Job: take the drive from a servo's second gear and pass 1.5 N m to the pinion on which this wheel is mounted. It turns at 165 rpm, both ways, in grease.

Heights in mm from the deck:

- Driver: 10 teeth, module 0.3, 20 degrees, shift +0.35, axis 9.15 away, full teeth from 6.0 to 7.7, then bevelled to their end at 7.85. The ratio is 5 : 1. The driver's own wheel reaches up to 6.0.
- Own pinion, entering from below: 15 teeth, module 0.4, shift +0.45, left soft and ground to 6.5 across the tips from 6.2 to 7.7, with a shoulder at 6.2.
- The output shaft, 11.6 away, is 6.8 across. A bearing 10 across sits on it from 7.9 up and overhangs this wheel.

Make 5,000 a year, one per servo.

Height is the tight dimension: 1.9 mm between the gear below and the bearing above. The wheel takes 1.5 mm of it and keeps 0.2 mm clear on each side.

Its 50 teeth make it 15.72 mm across, which passes the output shaft with 0.34 mm to spare. The tooth force is 1.5 / 0.0075 = 200 N on a 1.5 mm face. That needs hardened teeth, so the wheel is case-hardened 16MnCr5, ground flat afterwards.

The 6.2 mm hole is broached with fifteen slots. They key the pinion's shortened teeth and grip the tips by 0.02 mm. At full torque the slot flanks see about 170 MPa. Because the wheel is hard there, the pinion's soft stub is the side that yields. A lead-in at the lower face guides it.

The part in FreeCAD (millimetres):

```python
"""Third wheel. Height 0 is its lower face, 6.2 above the deck."""

import FreeCAD as App
import Part
from FreeCAD import Vector
from math import acos, cos, pi, radians, sin, tan

PRESSURE_ANGLE, BACKLASH = 20, 0.015


class Gear:
    def __init__(self, module, teeth, shift, backlash=BACKLASH):
        self.module = module
        self.teeth = teeth
        self.shift = shift
        self.backlash = backlash


WHEEL_3 = Gear(0.3, 50, 0.2)
PINION_3 = Gear(0.4, 15, 0.45)
WHEEL_3_T = 1.5


class Stub:
    def __init__(self, tips, hole, grip):
        self.tips = tips
        self.hole = hole
        self.grip = grip


STUB_3 = Stub(6.5, 6.2, 0.02)
STUB_PLAY = 0.04                                    # across each keyed tooth
TOOTH_EDGE = 0.1


def polar(r, angle):
    return Vector(r * cos(angle), r * sin(angle), 0)


def tip_d(gear):
    return gear.module * (gear.teeth + 2 + 2 * gear.shift)


def root_d(gear):
    return gear.module * (gear.teeth - 2.5 + 2 * gear.shift)


def half_tooth(gear, r):
    """Half the angle that a tooth spans at radius r."""
    a, pitch_r = radians(PRESSURE_ANGLE), gear.module * gear.teeth / 2
    thick = gear.module * (pi / 2 + 2 * gear.shift * tan(a)) - gear.backlash
    b = acos(min(1, pitch_r * cos(a) / r))
    return thick / (2 * pitch_r) + (tan(a) - a) - (tan(b) - b)


def spline(points):
    curve = Part.BSplineCurve()
    curve.interpolate(points)
    return curve.toShape()


def polygon(points):
    return Part.Face(Part.makePolygon(points + points[:1]))


def teeth(gear):
    """A gear's outline, with one tooth on +X; the tips reach just past the turned blank."""
    root, tip, step = root_d(gear) / 2, (tip_d(gear) + BACKLASH) / 2, 2 * pi / gear.teeth
    radii = [root + (tip - root) * k / 4 for k in range(5)]
    flank = [(r, half_tooth(gear, r)) for r in radii]
    edges = []
    for k in range(gear.teeth):
        rising = [polar(r, k * step - half) for r, half in flank]
        falling = [polar(r, k * step + half) for r, half in reversed(flank)]
        following = polar(root, (k + 1) * step - flank[0][1])
        edges += [
            spline(rising),
            Part.Arc(rising[-1], polar(tip, k * step), falling[0]).toShape(),
            spline(falling),
            Part.Arc(falling[-1], polar(root, (k + 0.5) * step), following).toShape(),
        ]
    return Part.Face(Part.Wire(edges))


def stub_hole(pinion, stub):
    """Corners of the broached hole that grips the tips of a pinion's stub teeth, and keys their flanks."""
    inner, outer = stub.hole / 2, (stub.tips - stub.grip) / 2
    sides = [(inner, -1), (outer, -1), (outer, 0), (outer, 1), (inner, 1)]
    return [polar(r, 2 * pi * k / pinion.teeth + side * (half_tooth(pinion, r) + STUB_PLAY / (2 * r)))
            for k in range(pinion.teeth) for r, side in sides]


def turned(profile):
    """Half a section through the Z axis, from (radius, height) corners."""
    return polygon([Vector(r, 0, z) for r, z in profile])


def disc_profile(gear, thick):
    r = tip_d(gear) / 2
    return [(0, 0), (r - TOOTH_EDGE, 0), (r, TOOTH_EDGE), (r, thick - TOOTH_EDGE), (r - TOOTH_EDGE, thick), (0, thick)]


def toothed(gear, profile):
    blank = turned(profile).revolve(Vector(0, 0, 0), Vector(0, 0, 1), 360)
    # the blank's seam lies in a gap between teeth
    blank.rotate(Vector(0, 0, 0), Vector(0, 0, 1), 180 / gear.teeth)
    return blank.common(teeth(gear).extrude(Vector(0, 0, max(z for _, z in profile))))


wheel = toothed(WHEEL_3, disc_profile(WHEEL_3, WHEEL_3_T))
wheel = wheel.cut(Part.makeCone(STUB_3.hole / 2 + TOOTH_EDGE, STUB_3.hole / 2 - TOOTH_EDGE, 2 * TOOTH_EDGE))
wheel = wheel.cut(polygon(stub_hole(PINION_3, STUB_3)).extrude(Vector(0, 0, WHEEL_3_T)))

result = wheel
Part.show(result)
```
